- Four of these carry the table of an air slide on the two sloping faces of its barrel.
- Barrel face: anodised aluminium, sloping at 16.6°, greased at assembly.
- Seat in the table: 17.5 × 20 mm, corners 3.1 mm. Its floor is 2.5 mm from the barrel face at nominal height, with a 0.3 mm shim on it; the table's own underside clears the barrel by 0.77 mm.
- Load: 38 kg on the table, which makes 97 N on each strip, square to the barrel face.
- Speed up to 1 m/s over a 300 mm stroke, in paper dust, 0 to 50 °C.
- Must stay in its seat when the table is lifted off, yet be replaceable singly.
- 8,000 a year.

At 97 N a plain slide pad is enough, and acetal runs well on a greased anodised face. Moulded, it needs no machining.

The thickness follows from the seat: 2.5 mm less the 0.3 mm shim is 2.2 mm. The outline is 0.1 mm larger than the seat each way, so the strip presses in and stays there without glue. A 0.3 mm chamfer on both faces helps it enter and keeps the running edges from digging in.

One end is cut back to a flat, 0.7 mm inside the seat's wall, where the gate's vestige finds room. Two grooves, 12 mm long, 1 mm wide and 0.4 mm deep, hold grease across the direction of travel. What is left of the running face is about 290 mm², so the pressure is 97 / 290 = 0.33 MPa.

The model, in CadQuery:

```python
"""Bearing strip. Pressed into the table, it slides on a sloping face of the barrel; z = 0 is its running face, which has two grooves for grease."""

import cadquery as cq

lead_in = 0.3
gate_flat = 0.7  # from the seat's wall to the gated end, as room for the vestige
pocket_r = 3.1
bearing_w = 17.5
bearing_len = 20
bearing_t = 2.2
grease_w, grease_len, grease_depth, grease_pitch = 1, 12, 0.4, 8
resin_press = 0.1  # the strip is so much larger than its seat, each way

strip = (
    cq.Workplane("XY")
    .rect(bearing_w + resin_press, bearing_len + resin_press)
    .extrude(bearing_t)
    .edges("|Z")
    .fillet(pocket_r + resin_press / 2)
)

# Flat for the gate; the two corners beside it bear in the seat
gate = (
    cq.Workplane("XY")
    .moveTo(0, bearing_len / 2)
    .rect(bearing_w, 2 * gate_flat)
    .extrude(bearing_t)
)
strip = strip.cut(gate).faces("|Z").edges().chamfer(lead_in)

grooves = (
    cq.Workplane("XY")
    .rarray(1, grease_pitch, 1, 2)
    .slot2D(grease_len, grease_w)
    .extrude(grease_depth)
)

result = strip.cut(grooves)
```
